This wheel lies across the front opening of a pool skimmer and sweeps floating leaves into it. Its axis is x, with 0 at the middle.
- Opening: walls at x ±93.8. Free radius 29 mm. On the walls, a ring nut round the driving hub, 38 mm across, reaches in to x 89.5, and the idle hub's flange to x -90.5.
- Idle hub: 17 mm across, face at x -75, with a bell-mouthed bore for a 3 mm steel pin, 16 mm long.
- Driving hub: 17 mm across, face at x 69.3. It has a side-opening fork 8.9 mm deep, with a 2.6 mm slot, a 9.3 mm round recess and two sprung fingers 8.0 mm apart.
- Water stands 16.5 mm below the axis.
- 100 rpm; 0.20 N m in a jam.
- The owner unsnaps it by hand and draws it off the idle hub.
- Chlorine, salt and sun.
- Quantity: 20,000 a year.

Leaves need long, plain blades with nothing to wrap round. Two blades form one flat plate, 2.4 mm thick and 177 mm long. At 26.5 mm radius they dip 10 mm and stay 2.5 mm inside the free circle. Notches at the ends let them pass round both hubs, so they sweep nearly the full opening.

A jam puts 0.20 / 0.0265 = 7.5 N on a blade's edge. Over the 144 mm between hubs, the bare PP plate would bow about 6 mm. A spine along the axis, 16 mm deep across the plate, cuts that to about 0.4 mm.

The spine runs on into the fork's slot and carries the torque. A short round-ended key, 9.1 mm wide, snaps behind the 8.0 mm fingers. At the other end the pin is pressed 9.5 mm into a boss. End gaps of 0.4 and 1.2 mm let the wheel swing out.

It is injection moulded, parted in the plane of the blades. A side core, drawn out along x at the idle end, forms the pin's hole.

The model, in CadQuery:

```python
"""Collecting wheel. Its axis is x; the blades stand upright."""

import math
import cadquery as cq

WALL = 3.0  # the hull wall, from whose far side the driving hub is set out
THIN = 2.0  # plastic round the pin and behind it
DRAFT = 1.0
LEAN = math.tan(math.radians(DRAFT))
TUNNEL_HALF, ROOF = 93.5, 122
COLLECTOR_Z = 103.5
COLLECTOR_R, COLLECTOR_HALF = 26.5, 88.5
COLLECTOR_SEAT_X = TUNNEL_HALF + (ROOF - COLLECTOR_Z) * LEAN
HUB_D, HUB_END = 17, 27.5
HUB_FACE_X = COLLECTOR_SEAT_X + WALL - HUB_END
IDLER_FACE_X = -75
JOURNAL_D = 3
JOURNAL_SEAT = 9.5
HUB_GAP, IDLER_GAP = 0.4, 1.2  # the collecting wheel's end float
SPINE = 8
KEY_R = 4.55
KEY_THICK = 2.4
END_COLLAR_R, END_COLLAR_LONG = 4.5, 2


def rod(radius, x, length):
    """A cylinder along the axis, starting at x."""
    return cq.Workplane("YZ", origin=(x, 0, 0)).circle(radius).extrude(length)


def collar(x):
    """A collar round the axis, its end faces slightly coned."""
    return (
        cq.Workplane("XY")
        .polyline([
            (x, 0),
            (x + 0.05, END_COLLAR_R),
            (x + END_COLLAR_LONG - 0.05, END_COLLAR_R),
            (x + END_COLLAR_LONG, 0),
        ])
        .close()
        .revolve(360, (0, 0, 0), (1, 0, 0))
    )


def journal_seat():
    """The hole in the collecting wheel that its pin is pressed into."""
    return rod(JOURNAL_D / 2 - 0.04, IDLER_FACE_X + IDLER_GAP - 1, JOURNAL_SEAT + 1)


left, right, notch = IDLER_FACE_X + IDLER_GAP, HUB_FACE_X - HUB_GAP, HUB_D / 2 + 0.9
idle_end = [(-COLLECTOR_HALF, COLLECTOR_R), (-COLLECTOR_HALF, notch), (left, notch)]
driven_end = [(right, notch + 1.5), (COLLECTOR_HALF, notch + 1.5), (COLLECTOR_HALF, COLLECTOR_R)]
corners = idle_end + [(x, -z) for x, z in idle_end[::-1] + driven_end[::-1]] + driven_end
wheel = (
    cq.Workplane("XZ")
    .polyline(corners)
    .close()
    .extrude(KEY_THICK / 2, both=True)
    .edges("|Y")
    .filter(lambda e: abs(e.Center().z) > COLLECTOR_R - 0.1)
    .fillet(1.5)
    .edges("|Y")
    .filter(lambda e: left - 0.1 < e.Center().x < right + 0.1)
    .fillet(1)
)

# a spine along the axis, which runs on into the hub's slot
spine_start, spine_end = left + 0.2, right + 5.8
half = (
    cq.Workplane("XZ", origin=((spine_start + spine_end) / 2, 0, 0))
    .rect(spine_end - spine_start, KEY_THICK)
    .extrude(SPINE, taper=0.6)
    .faces("<Y")
    .edges("|X")
    .chamfer(0.6)
)
wheel = wheel.union(half).union(half.mirror("XZ"))

# a collar beside each hub
for x in (left + 0.2, right - END_COLLAR_LONG):
    wheel = wheel.union(collar(x))

# the key, and the boss for the pin
key = rod(KEY_R, right - 1, 4.9).intersect(cq.Workplane("XY").box(200, KEY_THICK, 20))
wheel = (
    wheel.union(key)
    .union(rod(JOURNAL_D / 2 + THIN, left, JOURNAL_SEAT + THIN))
    .cut(journal_seat())
)

result = wheel
```
